Two folding blades have to be carried on a drone motor that turns at up to 3,600 rpm. Each blade weighs 125 g, with its centre of mass about 200 mm from the shaft.

Motor side: a 46 mm flat boss with four M4 threads on an 18 mm square, and a 12 mm shaft end standing 5 mm proud. The boss widens to 50 mm within 4 mm below its top. From there the motor's bell, which turns with the hub, slopes away to 92 mm across at 7 mm below the top.

Blade side: pivots 34 mm either side of the shaft, on shoulder screws 8 x 20 mm with 11 mm of M6 thread. Between the screw's head and the hub are 16.6 mm of parts, including a strap that joins both screws above the blades. Blade roots are 9.8 mm thick and 30 mm wide, rounded at 15 mm radius, on 1.6 mm washers.

Blades fold 95 degrees each way and must stop there. 1,800 a year.

Balance decides the process. Blade seats and pilot bore are milled in one set-up from 6061-T6, with the seats held to a position of 0.03 mm.

Each blade pulls with 0.125 x 0.2 x 377² = 3.6 kN. The screw's shoulder takes this in an 8 mm seat 3.4 mm deep, which is what remains of its 20 mm length after 16.6 mm of parts. If the strap takes half, the seat sees about 65 MPa of bearing pressure, and the thread carries no shear.

The thread needs 11 mm below the seat, but the body is only 11 mm thick in all. Feet at both ends therefore reach 3.5 mm further down. They start 26 mm from the shaft, just outside the motor's boss, and clear the bell beneath them by 0.6 mm.

A raised block in the middle, 35 mm long and 30 mm wide, stops the blade roots at 95 degrees. Four M4 screw heads are sunk in it.

CAD program (CadQuery, mm):

```python
"""Propeller hub."""

import math
import cadquery as cq


def sin(a): return math.sin(math.radians(a))


def cos(a): return math.cos(math.radians(a))


BOTH = (1, -1)
CLEAR = {3: 3.4, 4: 4.5, 5: 5.5}  # ISO 273 medium
SHAFT_D = 12
PIVOT_R = 34
BLADE_ROOT_R = 15
BLADE_T = 9.8
BLADE_STOW = 95
HUB_W, HUB_T = 30, 11
HUB_SCREW, HUB_SEAT, HUB_FOOT, HUB_FOOT_X = 9, 6, 3.5, 26  # the feet take the blade bolts' whole thread
WASHER_T = 1.6
WAVE_GAP = 0.6
STRAP_T = 3
SHOULDER_D = 8
SHOULDER = 20
BLADE_STACK = BLADE_T + 2 * WASHER_T + STRAP_T + WAVE_GAP
SHOULDER_SEAT = SHOULDER - BLADE_STACK  # the shoulder stands in the hub, so the thread takes no shear
HUB_H = HUB_T + BLADE_T
HUB_BLOCK = PIVOT_R - (BLADE_ROOT_R - HUB_W / 2 * cos(BLADE_STOW)) / sin(BLADE_STOW)  # its corners stop the blades

HUB_SCREWS = [(a * HUB_SCREW, b * HUB_SCREW) for a in BOTH for b in BOTH]

foot_gap = (
    cq.Workplane("XY", origin=(0, 0, -HUB_FOOT))
    .rect(2 * HUB_FOOT_X, 2 * HUB_W)
    .extrude(HUB_FOOT)
)
blade_stop = (
    cq.Workplane("XY", origin=(0, 0, HUB_T))
    .rect(2 * HUB_BLOCK, HUB_W)
    .extrude(BLADE_T)
)

result = (
    cq.Workplane("XY", origin=(0, 0, -HUB_FOOT))
    .slot2D(2 * PIVOT_R + 24, HUB_W)
    .extrude(HUB_FOOT + HUB_T)
    .cut(foot_gap)
    .union(blade_stop)
    .copyWorkplane(cq.Workplane("XY", origin=(0, 0, HUB_H)))
    .hole(SHAFT_D)
    .pushPoints(HUB_SCREWS)
    .cboreHole(CLEAR[4], 8, HUB_H - HUB_SEAT)
    .copyWorkplane(cq.Workplane("XY", origin=(0, 0, HUB_T)))
    .pushPoints([(s * PIVOT_R, 0) for s in BOTH])
    .cboreHole(6, SHOULDER_D, SHOULDER_SEAT)
)
```
